The steel cover of a chiller's bath gets as cold as -20 °C in a 30 °C room, and this part must keep it from sweating and leaking heat. The cover measures 187 x 261 mm, with 4 mm of insulation round its rim whose top edge should be covered too. From its centre, y toward the rear, these stand on it: a filler neck, 52 mm across, at (0, -40); sensor nuts, 16.2 across, at (±27, -88); props, 13 across, at (±70, 42); and 8 mm screw heads at (±82, ±119), (±30, 0) and (0, 68). A motor base of 54 mm stands at (0, 30). Two pipes, 20 mm across with their wrapping, rise at (±18, 66) and bend to the rear 26 mm up. Motor and pipes are already in place when this part is fitted. Yearly need: 2,000.

Closed-cell foam sheet insulates and keeps damp air off the steel. At 25 mm thick, with about 0.041 m² left after the openings, it lets through at most 0.041 x 0.035 / 0.025 x 50 = 3 W at the coldest.

Against sweating, 8 mm is too thin. Still air over a cold, level top gives the foam about 6 W/m²K and the foam passes on 0.035 / 0.008 = 4.4, so its top settles at (6 x 30 - 4.4 x 20) / (6 + 4.4) = 9 °C. Air at 30 °C and 50% humidity sheds water below 18 °C. So the sheet is 25 mm thick, which passes on 1.4 and brings its top to (6 x 30 - 1.4 x 20) / (6 + 1.4) = 21 °C, and the neck's hole is 61 mm, since the neck widens to 59 mm at that height. In damper rooms it will still sweat at the coldest. The wiring's designer is asked to lead any wires across the pad more than 25 mm above the cover.

A flat shape suits a steel-rule die, which cuts outline and holes in one stroke. Foam this thick needs tall rules and springs back with slightly hollow cuts, which do no harm here. The outline is 195 x 269 mm, so it covers the rim's insulation as well.

The motor and bent pipes decide the main cut. A closed hole couldn't pass over pipes that run to the rear, so a 56 mm slot runs from in front of the motor out through the rear edge. It clears the motor base by 1 mm a side. The strip behind the pipes stays bare and needs a filler piece. So do some 8 cm² between the pipes and the motor base, round the screw head there. The fillers' designer is asked for 25 mm there and for 16 mm behind the pipes, bevelled under their bends, which is all that fits below the wrapping. At 16 mm the top settles at (6 x 30 - 2.2 x 20) / (6 + 2.2) = 17 °C, so that strip can still sweat at the coldest.

The other holes are 61 mm for the neck, 17 for the nuts, 15 for the props and 9 for the screws. The narrowest web is about 9.5 mm, enough for soft foam to be handled.

The model, in OpenSCAD, shows the pad without the filler pieces:

```openscad
// Cover pad. The steel cover's centre lies at x = 0, y = TANK_Y, and its top at z = 0.

$fn = 96;

SHEET = 1.5;
TANK_L = 230;
TANK_Y = 190;
FLANGE = [182, 256, 8];
POSTS = [for (x = [-82, 82], y = [-119, 119]) [x, y]];  // from the tank's middle
COVER = [for (i = [0, 1]) FLANGE[i] + 2 * (1 + SHEET)];
PAD_T = 25;  // keeps its top from sweating
PAD_NOTCH = 56;
WRAP_T = 4;
FUNNEL_Y = 150;
FUNNEL_LEGS = [[-70, 232], [70, 232]];
LEVEL_AT = [-27, 102];
PROBE_AT = [27, 102];
PUMP_Y = 220;
COLUMNS = [[-30, -30], [30, -30], [0, 38]];
LANTERN_D = 54;

screws = concat(
    [for (p = POSTS) [p.x, TANK_Y + p.y]],
    [for (i = [0, 1]) [COLUMNS[i].x, PUMP_Y + COLUMNS[i].y]]
);

module rounded_rectangle(size, r) {
    offset(r = r)
        square([size.x - 2 * r, size.y - 2 * r], center = true);
}

// Hole outlines at the points.
module holes(points, d) {
    for (p = points)
        translate(p)
            circle(d = d);
}

module pad() {
    linear_extrude(height = PAD_T)
        difference() {
            translate([0, TANK_Y])
                rounded_rectangle([COVER.x + 2 * WRAP_T, COVER.y + 2 * WRAP_T], WRAP_T);

            // for the motor and the pipes
            translate([0, PUMP_Y - PAD_NOTCH / 2 + TANK_L / 2])
                rounded_rectangle([PAD_NOTCH, TANK_L], LANTERN_D / 2);

            holes([[0, FUNNEL_Y]], 61);  // the neck widens to 59 at the pad's top
            holes([LEVEL_AT, PROBE_AT], 17);
            holes(FUNNEL_LEGS, 15);
            holes(screws, 9);
        }
}

pad();
```
